We need a part that holds one end of an oven cabinet's removable side panel; the same part should serve the other end. 600 a year.

Take y from the cabinet's front and z from the panel's lower edge. The panel covers y 40 to 600 and must sit flush with the fixed sheet round it: a column return at y 0 to 39, a post at y 601 to 639, and a floor flange that ends at z -1. All are 1.5 mm thick. The part goes behind them and may be fixed to all three.

Two M4 panel screws come through at y 71 and 569, z 31. They're undone at every service, from outside only. The panel weighs about 10 kg on four screws.

Stay within y 3 to 636, clear of the bends, and below z 62, where the panel's stiffeners start.

Since the panel must finish flush, the ledge is simply a flat strip behind the seam: fixed sheet and panel lie on the same face. It's DC01, 1.5 mm, laser-cut without a bend.

At 600 x 64 mm it laps about 19 mm on the column return and the post, and 18 mm on the floor flange. That is room for spot welds on three sides. Its inner edge stops 14 mm past the screws, at z 45, well short of the stiffeners.

The screws can only be reached from outside, so the thread has to stay in the cabinet. Two 5.4 mm holes, 498 mm apart, take pressed-in M4 clinch nuts; 1.5 mm sheet alone would hold only about two turns of thread. The holes sit 18 mm off the strip's middle, which gives the weld lap its width. The outline is symmetrical, so half a turn in its own plane makes the strip the other end's ledge.

The model, in build123d:

```python
"""Side ledge. Origin: middle of the face that meets the panel, at the brief's y 320, z 13. Here x is the brief's y, y is its z, and z points into the cabinet."""

from build123d import *

DEPTH = 640
T = 1.5
POST = 39  # corner posts in the left side
SEAM = 1
SIDE_Z = (160, 1705)
SIDE_SCREW_INSET = 31
SIDE_SCREWS = [(y, z) for z in (SIDE_Z[0] + SIDE_SCREW_INSET, SIDE_Z[1] - SIDE_SCREW_INSET)
               for y in (POST + SEAM + SIDE_SCREW_INSET, DEPTH - POST - SEAM - SIDE_SCREW_INSET)]
SIDE_LEDGE, LEDGE_OFFSET = (600, 64), 18
SHEET_R = 2
CLINCH_HOLE = 5.4
X, Y, Z = (1, 0, 0), (0, 1, 0), (0, 0, 1)
CUT = Mode.SUBTRACT


def across(axis, level):
    """The sketch plane square to an axis. Its coordinates are y, z across X; x, z across Y; x, y across Z."""
    return {X: Plane.YZ.offset(level), Y: Plane.XZ.offset(-level), Z: Plane.XY.offset(level)}[axis]


def rounds(d, start, end, places=((0, 0),), axis=Z, mode=Mode.ADD):
    with BuildSketch(across(axis, start)) as circles:
        with Locations(*places):
            Circle(d / 2)
    extrude(circles.sketch, end - start, dir=axis, mode=mode)


def holes(d, start, end, places=((0, 0),), axis=Z):
    rounds(d, start, end, places, axis, CUT)


def pads(size, start, end, places=((0, 0),), axis=Z, r=0, mode=Mode.ADD):
    with BuildSketch(across(axis, start)) as outlines:
        with Locations(*places):
            RectangleRounded(*size, r) if r else Rectangle(*size)
    extrude(outlines.sketch, end - start, dir=axis, mode=mode)


def pair(span, level=0):
    return [(-span / 2, level), (span / 2, level)]


with BuildPart() as ledge:
    pads(SIDE_LEDGE, 0, T, r=SHEET_R)
    holes(CLINCH_HOLE, 0, T, pair(SIDE_SCREWS[1][0] - SIDE_SCREWS[0][0], LEDGE_OFFSET))

result = ledge.part
```
